- Small free-running roller that supports and steers one end of a pool robot.
- Runs on a fixed stainless pin, Ø4, whose axis is 16 mm above the floor.
- Sits between two cheeks, 18.6 mm apart at the pin. The slot's roof is 17.6 mm above the pin's axis.
- Rolls at about 0.2 m/s, always a few degrees off the robot's own heading.
- Load: up to 1.6 N at work; 40 N when the full robot is rocked on to one end on land.
- Runs under chlorinated water with sand about, and is never greased.
- Must not mark pool liners.
- Needed: 100,000 a year.

With the axis 16 mm up, the roller is 32 mm across, which leaves 1.6 mm under the slot's roof. Acetal on stainless steel runs well in plain water, so there is no bearing to buy or to rust. Pool water is harsher: its chlorine slowly attacks acetal, and sand wears the bore. How long the roller lasts there is still open, so samples must run on their pins in sandy water, at the highest chlorine level that the robot is allowed in, before the material is settled.

The hub is 18 mm long although the tread is only 11 mm wide. The long bore keeps the roller square to its pin, and that matters because it steers. Even 40 N gives just 40 / (4 × 18), or 0.6 MPa, in the bore. The bore is 4.14 mm in the middle and opens slightly toward both ends.

The tread is crowned, and its edges lie 0.9 mm lower than the middle, so they stay off a flat liner. A 2.4 mm web joins tread and hub, which keeps the sections thin and even. Both halves are alike, so the mould parts on the middle plane and the roller fits either way round.

CAD program (CadQuery, mm):

```python
"""Roller. Its long bore keeps it square to the pin."""

import cadquery as cq

ROLLER_R = 16
ROLLER_W = 12
ROLLER_HUB = 18
ROLLER_PIN_D = 4

half, hub, bore = ROLLER_W / 2, ROLLER_HUB / 2, ROLLER_PIN_D / 2 + 0.07

roller = (
    cq.Workplane("XZ")
    .moveTo(ROLLER_R, 0)
    .threePointArc((ROLLER_R - 0.2, 3), (ROLLER_R - 0.9, half - 0.5))
    .lineTo(ROLLER_R - 2.6, half - 0.5)
    .lineTo(ROLLER_R - 2.9, 1.2)
    .lineTo(bore + 2.4, 1.2)
    .lineTo(bore + 2, hub)
    .lineTo(bore + 0.4, hub)
    .lineTo(bore + 0.08, hub - 0.3)
    .lineTo(bore, 0)
    .close()
    .revolve(360, (0, 0), (0, 1))
    .mirror("XY", union=True)
)

result = roller
```
